A robot's knee is turned by a pair of parallel rods between two equal cranks whose axes lie 137 mm apart, and 160 rods are needed a year. Each end turns on a 17 mm journal with 10.6 mm between its shoulders, through a pressed-in dry bush 19 mm outside and 10 mm long. At both ends of the travel a rod pushes or pulls with 17 kN at peak, and there the two rods' centre lines close to 20.5 mm while their ends are staggered by 52 mm; the linkage runs dry behind a cover.

The load is high and the room beside the other rod is small, which calls for steel. The rod is milled from 42CrMo4 to a flat bar 10 mm thick, as wide as its bushes are long, with 0.3 mm of play on each side.

The eyes are 26 mm across and leave 3.5 mm round the 19 mm bores. That is the weakest section: 17,000 / (2 × 3.5 × 10) = 243 MPa, well within quenched and tempered steel.

Between the eyes the shank is only 11 mm wide. At the ends of the travel one rod's eye passes the other's shank: 20.5 − 13 − 5.5 leaves 2 mm, and a straight bar of 26 mm would collide. The shank sees 155 MPa, and over 137 mm it is far from buckling. Long radii lead from shank to eye. The surface is tumbled and blackened.

The part in build123d (millimetres):

```python
"""Knee rod. At the ends of the range, the peak torque puts 17 kN through it: 98 MPa on its bushes (32 at the rated torque), whose fabric bears 140 while it swings on a ground journal."""

import math
from build123d import *

LEAD = 0.4  # lead-in chamfer
THIGH = 262
KNEE_DRIVE = 125
ROD_BUSH = (17, 19, 10)
ROD_EYE = 13


def top(z=0):
    return Plane.XY.offset(z)


def symmetric(half):
    return [*half, *((-p[0], *p[1:]) for p in reversed(half) if p[0])]


def outline(corners, plane=Plane.XY, r=0):
    """A polygon of corners (u, v) or (u, v, radius)."""
    ends = []
    for k, corner in enumerate(corners):
        a, b, c = (Vector(*p[:2]) for p in (corners[k - 1], corner, corners[(k + 1) % len(corners)]))
        radius, u, v = corner[2] if len(corner) > 2 else r, (a - b).normalized(), (c - b).normalized()
        half = math.radians(u.get_angle(v)) / 2
        ends.append([b + u * (radius / math.tan(half)), b + (u + v).normalized() * (radius / math.sin(half) - radius), b + v * (radius / math.tan(half))] if radius else [b])
    edges = []
    for this, after in zip(ends, ends[1:] + ends[:1]):
        edges += [Edge.make_three_point_arc(*this)] if len(this) == 3 else []
        edges += [Edge.make_line(this[-1], after[0])] if (after[0] - this[-1]).length > 1e-6 else []
    return facing(Face(Wire(edges)), plane)


def facing(face, plane):
    return plane.from_local_coords(face if face.normal_at().Z > 0 else -face)


def spots(plane, points, back=False):
    """Places on a face, with z out of it; back: the face looks against the plane's normal."""
    return [plane.location * Pos(*p) * Rot(180 * back, 0, 0) for p in points]


def drill(places, *steps):
    """Holes of one or more steps (diameter, depth)."""
    for d, depth in steps:
        with Locations(*places):
            Cylinder(d / 2, depth, align=(Align.CENTER, Align.CENTER, Align.MAX), mode=Mode.SUBTRACT)


def seat(places, d, depth, lead=LEAD):
    """A bore that fits, with its lead-in."""
    drill(places, (d, depth))
    if lead:
        with Locations(*places):
            Cone(d / 2, d / 2 + lead, lead, align=(Align.CENTER, Align.CENTER, Align.MAX), mode=Mode.SUBTRACT)


length, r = THIGH - KNEE_DRIVE, ROD_EYE
with BuildPart() as rod:
    extrude(outline(symmetric([(r, -r, r), (r, 4, r), (5.5, 20, 20), (5.5, length - 20, 20), (r, length - 4, r), (r, length + r, r)])), ROD_BUSH[2])
    seat(spots(top(ROD_BUSH[2]), [(0, 0), (0, length)]), ROD_BUSH[1], ROD_BUSH[2])

result = rod.part
```
